This piece holds the motor, lead screw and slider of a micro linear servo on its circuit board. Datum: the front left corner of the board's top face, x across, y along the screw, z up, in mm.

- Screw axis: x 6.4, z 3.0, in two 1 × 3 × 1 ball bearings with outer faces at y −1.2 and 18.5. The front one takes 1.8 N of thrust both ways.
- Motor: Ø4 × 12.1, axis x 10.58, z 2.6, shoulder at y 0.25, Ø2.3 nose in front.
- Slider: 4.5 long, 2.7 wide, with a 0.8 tab above z 3.85. Its centre runs from y 4.1 to 13.2, plus 1 at each end. Stop it turning (0.47 N mm) and leave the board open beneath.
- Pushrod: Ø0.6, rearward at z 5.45, 0.7 beside the screw's plane.
- Board: 0.6 thick. Its holes: for 0.8 × 2.5 screws from below at (3.75, 1.3), (3.75, 16.3), (13.4, 1.7), (13.4, 8.9); Ø0.8 for locating at (9.0, 1.4), (6.4, 17.1).
- 100,000 a year.

Two bearings, a motor and a slot must keep their places to each other, so they belong in one piece. At 100,000 a year that is a PA6 moulding with 0.6 mm walls.

The channel is open underneath, which lets the slider in and leaves the board free. Its roof has a slot 1.0 mm wide for the 0.8 mm tab and 15.9 mm long, which leaves the tab 1.15 mm beyond the stroke at each end. The end walls arch to z 5.1 over the bearings, just under the rod.

Each bearing is pressed from outside into a 2.97 mm seat against a shoulder. Damp air opens both seats to 3.01 mm (1.3 %), so the press alone does not keep the bearings in. At the front, two staked lips 0.3 mm thick hold the outer ring against forward thrust. At the rear, a collar on the screw must keep the bearing from backing out.

Two hoops of 3.96 mm bore grip the motor while the nylon is dry. Damp air swells it by about 1.3 %, which opens the bore to 4.01 mm, so a drop of adhesive under each hoop's bridge must hold the motor as well. The mould's core forms their insides from below, through windows in the cradle, so the hoop faces lean 3° where core and cavity shut. Four lugs have 0.64 mm pilot holes, and two 0.6 mm pegs locate the frame.

The part in CadQuery (millimetres):

```python
"""Frame."""

from math import radians, sqrt, tan
import cadquery as cq

DRAFT = 1
LEAN = tan(radians(DRAFT))
MODULE = 0.2
PINION_TEETH = 9
WHEEL_TEETH = 33
CENTRES = MODULE * (WHEEL_TEETH + PINION_TEETH) / 2
LEAD_IN = 0.1
SCREW_X, SCREW_H, MOTOR_H = 6.4, 3.0, 2.6
MOTOR_X = SCREW_X + sqrt(CENTRES**2 - (SCREW_H - MOTOR_H) ** 2)
BEARING_D = 3
BEARING_W = 1
BEARING_CHAMFER = 0.05
WALL = 0.6
CHANNEL_FRONT, CHANNEL_REAR = -1.2, 18.5
CHANNEL_W, CHANNEL_H, SHOULDER_R = 4.2, 4.5, 0.6
ROOF_H = 4.05  # underside of the roof
END_WALL, SLOT_W = 1.9, 1.0
SLOT_FRONT, SLOT_REAR = CHANNEL_FRONT + END_WALL, CHANNEL_REAR - END_WALL
END_WALLS = ((CHANNEL_FRONT, 1), (CHANNEL_REAR, -1))  # outer face, and the way inward
HUMP_R, HUMP_L, HUMP_BLEND = 2.1, 1.6, 0.25  # the end walls arch over the bearings
LEDGE_L, LEDGE_H = 0.55, 1.2
CORINGS = ((CHANNEL_FRONT + WALL, SLOT_FRONT - WALL), (SLOT_REAR + 0.95, CHANNEL_REAR + LEDGE_L - WALL))  # under the end walls
CORING_H, ROOM_R, INSIDE_R, BLEND_R = 0.65, 0.25, 0.15, 0.1
SEAT_D = BEARING_D - 0.03  # seat of bearing 681, pressed
LIP_ANGLES, LIP_SPAN = (145, 325), 80  # two lips, heat-staked over the front bearing's outer ring, hold it on its shoulder
LIP_D, LIP_BORE, LIP_T, RIB_BORE = 3.8, 2.55, 0.3, 3.1  # they are moulded as ribs that stand clear of the seat
SEAT_RELIEF_D, SEAT_RELIEF_L, SCREW_PASS_D = 2.2, 0.2, 1.3
CRADLE_FRONT, CRADLE_REAR, CRADLE_SIDE = -0.35, 12.0, 13.2
CRADLE_H, CRADLE_NOSE_H, EDGE_R = 1.95, 2.25, 0.15
NOSE_NOTCH_D = 2.5
HOOP_FRONTS, HOOP_W = (2.5, 6.7), 1.35  # halfway up from the cradle to the crown
SHUT_OFF = 3  # degrees by which the faces of the hoops and their windows lean, where the mould's core shuts on its cavity
HOOP_R = CRADLE_SIDE - MOTOR_X - MOTOR_H * LEAN
CROWN_W, CROWN_H, NOTCH_W, NOTCH_H = 2.9, 3.4, 1.35, 2.8  # heights above the motor's axis
LUG_R, LUG_BLEND = 0.85, 0.45
MOTOR_LUGS = [(13.4, 1.7), (13.4, 8.9)]
FAR_LUGS = [(3.75, 1.3), (3.75, 16.3)]
LUGS = MOTOR_LUGS + FAR_LUGS
PEGS = [(9.0, 1.4), (SCREW_X, 17.1)]  # locate the frame on the board
PEG_D = 0.6
PEG_L = 0.5
PILOT_D = 0.64
MOTOR_FRONT = CRADLE_FRONT + WALL
CAN_D = 4
MOTOR_SEAT_D = CAN_D - 0.04
MID_STROKE = (SLOT_FRONT + SLOT_REAR) / 2


def across(y):
    """The workplane across the servo at y: local x is x, local y is height, and its normal points to the front."""
    return cq.Workplane("XZ", origin=(0, y, 0))


def near(part, *points):
    """Selects the part's edge nearest to each point."""
    edges = part.edges().vals()
    corners = [cq.Vertex.makeVertex(*point) for point in points]
    return part.newObject([min(edges, key=lambda e: e.distance(corner)) for corner in corners])


def trapezoid(width, height, angle, x=0, y=0):
    """Corners of a trapezoid that stands with the middle of its foot at (x, y)."""
    top = width / 2 - height / tan(radians(angle))
    return [(x - width / 2, y), (x + width / 2, y), (x + top, y + height), (x - top, y + height)]


def channel_section(height):
    return trapezoid(CHANNEL_W, height, 90 - DRAFT, SCREW_X)


def hump(face_y, inward):
    """The arch of an end wall over its bearing, with a soft step down to the channel's roof."""
    arch = (
        cq.Workplane("XZ", origin=(SCREW_X, face_y, SCREW_H))
        .circle(HUMP_R)
        .extrude(-inward * HUMP_L)
        .faces(">Y" if inward > 0 else "<Y")
        .edges()
        .fillet(0.45)
    )
    above = cq.Workplane("XY", origin=(SCREW_X, face_y, CHANNEL_H - SHOULDER_R / 2)).box(
        3 * HUMP_R, 3 * HUMP_L, HUMP_R, centered=(True, True, False)
    )
    return arch.intersect(above)


def hoop_wedge():
    """The room between a hoop's two leaning faces, from the frame's underside to above the crown."""
    foot_w = HOOP_W + (CRADLE_H + MOTOR_H + CROWN_H) * tan(radians(SHUT_OFF))
    return (
        cq.Workplane("YZ")
        .polyline(trapezoid(foot_w, MOTOR_H + CROWN_H + WALL, 90 - SHUT_OFF, HOOP_W / 2, -MOTOR_H))
        .close()
        .extrude(CAN_D, both=True)
    )


def arch_prism(radius, foot):
    """A half round about the motor's axis on legs that reach down to the underside, foot apart from the middle."""
    return (
        across(HOOP_W / 2)
        .moveTo(-foot, -MOTOR_H)
        .lineTo(foot, -MOTOR_H)
        .lineTo(radius, 0)
        .threePointArc((0, radius), (-radius, 0))
        .close()
        .extrude(HOOP_W, both=True)
    )


def hoop_band():
    """A hoop's outside, about the motor's axis and from y = 0 back: a ring with a raised bridge, which runs into the channel's shoulder."""
    shoulder = (SCREW_X + CHANNEL_W / 2 - SHOULDER_R - MOTOR_X, CHANNEL_H - SHOULDER_R - MOTOR_H)
    mid = HOOP_W / 2
    crown = (
        across(mid)
        .polyline(trapezoid(CROWN_W, CROWN_H - CAN_D / 2, 68, 0, CAN_D / 2))
        .close()
        .extrude(HOOP_W, both=True)
    )
    bridge = (
        across(mid)
        .polyline([(shoulder[0], 0), (0, 0), (0, CROWN_H), shoulder])
        .close()
        .extrude(HOOP_W, both=True)
    )
    band = arch_prism(HOOP_R, HOOP_R + MOTOR_H * LEAN).union(crown).union(bridge)
    band = near(band, (-1.2, mid, 2.5), (1.4, mid, 2.2)).fillet(1.5)
    band = near(band, (-0.9, mid, CROWN_H), (0.9, mid, CROWN_H)).fillet(0.9)
    return (
        band.intersect(hoop_wedge())
        .edges("not |Y")
        .filter(lambda e: e.Center().z > 0.3 and e.Center().x > shoulder[0] + 0.05)
        .fillet(EDGE_R)
    )


def hoop_opening():
    """A hoop's inside, open downward through the cradle."""
    mid = HOOP_W / 2
    notch = (
        across(mid)
        .polyline(trapezoid(NOTCH_W, 1.1, 80, 0, NOTCH_H - 1.1))
        .close()
        .extrude(HOOP_W, both=True)
    )
    opening = arch_prism(MOTOR_SEAT_D / 2, MOTOR_SEAT_D / 2).union(notch)
    opening = near(opening, (-0.6, mid, 1.9), (0.6, mid, 1.9)).fillet(0.3)
    opening = opening.faces(">Z").edges("|Y").fillet(0.25)
    return opening.intersect(hoop_wedge())


def bearing_pocket(face_y, inward):
    """Lead-in, seat, relief for the inner ring and the screw's way through an end wall."""
    relief_end = BEARING_W + SEAT_RELIEF_L
    half = [(0, 0), (SEAT_D / 2 + LEAD_IN / 2, 0), (SEAT_D / 2, LEAD_IN), (SEAT_D / 2, BEARING_W), (SEAT_RELIEF_D / 2, BEARING_W),
            (SEAT_RELIEF_D / 2, relief_end), (SCREW_PASS_D / 2, relief_end), (SCREW_PASS_D / 2, END_WALL), (0, END_WALL)]
    pocket = (
        cq.Workplane("XY", origin=(SCREW_X, face_y, SCREW_H))
        .polyline([(r, inward * depth) for r, depth in half])
        .close()
        .revolve(360, (0, 0, 0), (0, 1, 0))
    )
    pocket = near(pocket, (SCREW_X - SEAT_D / 2, face_y + inward * BEARING_W, SCREW_H)).fillet(BEARING_CHAMFER)
    return near(pocket, (SCREW_X - SEAT_RELIEF_D / 2, face_y + inward * relief_end, SCREW_H)).fillet(INSIDE_R)


def bearing_lips(staked):
    """Two arcs round the front seat: moulded as ribs, then rolled flat over the outer ring by a hot tool."""
    bore = LIP_BORE if staked else RIB_BORE
    height = LIP_T * (LIP_D**2 - LIP_BORE**2) / (LIP_D**2 - bore**2)
    lip = (
        cq.Workplane("XY", origin=(SCREW_X, CHANNEL_FRONT, SCREW_H))
        .polyline([(bore / 2, 0), (LIP_D / 2, 0), (LIP_D / 2, -height), (bore / 2, -height)])
        .close()
        .revolve(LIP_SPAN, (0, 0, 0), (0, -1, 0))
        .faces("<Y")
        .edges("%CIRCLE")
        .fillet(BLEND_R)
    )
    first, second = [
        lip.rotate((SCREW_X, 0, SCREW_H), (SCREW_X, -1, SCREW_H), angle - LIP_SPAN / 2) for angle in LIP_ANGLES
    ]
    return first.union(second)


def lug_bar(wall_x, inner_x, front, rear, height, lugs=()):
    """A low drafted bar with round outer corners, its screw lugs blended into the wall at wall_x."""
    plan = (
        cq.Sketch()
        .push([((wall_x + inner_x) / 2, (front + rear) / 2)])
        .rect(abs(wall_x - inner_x), rear - front)
        .reset()
    )
    if lugs:
        plan = plan.push(lugs).circle(LUG_R).reset().clean()
    at_wall = cq.selectors.BoxSelector((wall_x - 0.01, front - 1, -1), (wall_x + 0.01, rear + 1, 1))
    plan = plan.vertices(at_wall).fillet(LUG_BLEND).reset()
    return (
        cq.Workplane("XY")
        .placeSketch(plan)
        .extrude(height, taper=DRAFT)
        .edges(">Z")
        .filter(lambda e: abs(e.Center().x - inner_x) > 0.1)
        .fillet(EDGE_R)
    )


def room(front, rear, height):
    """A drafted hollow between the channel's side walls, from the underside up."""
    return (
        cq.Workplane("XY", origin=(SCREW_X, (front + rear) / 2, 0))
        .rect(CHANNEL_W - 2 * WALL, rear - front)
        .extrude(height, taper=DRAFT)
        .edges("not <Z")
        .fillet(ROOM_R)
    )


staked = True  # the lips as they are after assembly; False gives the ribs to mould

channel_left = SCREW_X - CHANNEL_W / 2
cradle_left = SCREW_X + CHANNEL_W / 2 - WALL / 2
hoop_places = [(MOTOR_X, y, MOTOR_H) for y in HOOP_FRONTS]

# channel, with arched end walls and a ledge at the rear
frame = (
    across(CHANNEL_FRONT)
    .polyline(channel_section(CHANNEL_H))
    .close()
    .extrude(CHANNEL_FRONT - CHANNEL_REAR)
    .edges("|Y and >Z")
    .fillet(SHOULDER_R)
)
for y, inward in END_WALLS:
    frame = frame.union(hump(y, inward))
frame = frame.union(across(CHANNEL_REAR).polyline(channel_section(LEDGE_H)).close().extrude(-LEDGE_L))
frame = near(frame, (SCREW_X, CHANNEL_REAR + LEDGE_L, LEDGE_H), (SCREW_X, CHANNEL_REAR, LEDGE_H)).fillet(ROOM_R)

# cradle, higher at the front, and the four lugs
frame = frame.union(lug_bar(CRADLE_SIDE, cradle_left, CRADLE_FRONT, CRADLE_REAR, CRADLE_H, MOTOR_LUGS))
frame = frame.union(lug_bar(CRADLE_SIDE, cradle_left, CRADLE_FRONT, HOOP_FRONTS[0] + HOOP_W / 2, CRADLE_NOSE_H))
frame = frame.union(lug_bar(channel_left + 0.08, channel_left + WALL, CHANNEL_FRONT + 0.2, CHANNEL_REAR - 0.2, CRADLE_H, FAR_LUGS))

# hoops, the motor's bed and the notch for its nose
for place in hoop_places:
    frame = frame.union(hoop_band().translate(place))
for diameter, front in ((MOTOR_SEAT_D, MOTOR_FRONT), (NOSE_NOTCH_D, CRADLE_FRONT)):
    frame = frame.cut(across(CRADLE_REAR).moveTo(MOTOR_X, MOTOR_H).circle(diameter / 2).extrude(CRADLE_REAR - front))
frame = near(frame, (MOTOR_X, MOTOR_FRONT, MOTOR_H - MOTOR_SEAT_D / 2)).fillet(INSIDE_R)
for place in hoop_places:
    frame = frame.cut(hoop_opening().translate(place))

# the slider's room and the corings, open underneath, and the slot that guides the tab
frame = frame.cut(room(SLOT_FRONT - ROOF_H * LEAN, SLOT_REAR + ROOF_H * LEAN, ROOF_H))
for front, rear in CORINGS:
    frame = frame.cut(room(front, rear, CORING_H))
slot = (
    cq.Workplane("XY", origin=(SCREW_X, MID_STROKE, CHANNEL_H))
    .rect(SLOT_W, SLOT_REAR - SLOT_FRONT)
    .extrude(ROOF_H - ROOM_R - CHANNEL_H)
    .edges("|Z")
    .fillet(INSIDE_R)
)
frame = frame.cut(slot)
for y, inward in END_WALLS:
    frame = frame.cut(bearing_pocket(y, inward))
frame = frame.union(bearing_lips(staked))

# blends of the arches into the roof, and of cradle and hoops into the channel's wall
frame = near(frame, *[(SCREW_X, y + inward * HUMP_L, CHANNEL_H) for y, inward in END_WALLS]).fillet(HUMP_BLEND)
wall_x = SCREW_X + CHANNEL_W / 2
frame = near(
    frame,
    (wall_x, HOOP_FRONTS[0] - HOOP_W, CRADLE_NOSE_H),
    *[(wall_x, y + 2 * HOOP_W, CRADLE_H) for y in HOOP_FRONTS],
).fillet(BLEND_R)
frame = near(frame, *[(wall_x, y + side, SCREW_H) for y in HOOP_FRONTS for side in (0, HOOP_W)]).fillet(BLEND_R)

# pilot holes and locating pegs
frame = frame.cut(cq.Workplane("XY").pushPoints(LUGS).circle(PILOT_D / 2).extrude(CRADLE_H))
frame = frame.union(cq.Workplane("XY", origin=(0, 0, -PEG_L)).pushPoints(PEGS).circle(PEG_D / 2).extrude(PEG_L))
frame = frame.edges("<Z").chamfer(LEAD_IN)

result = frame
```
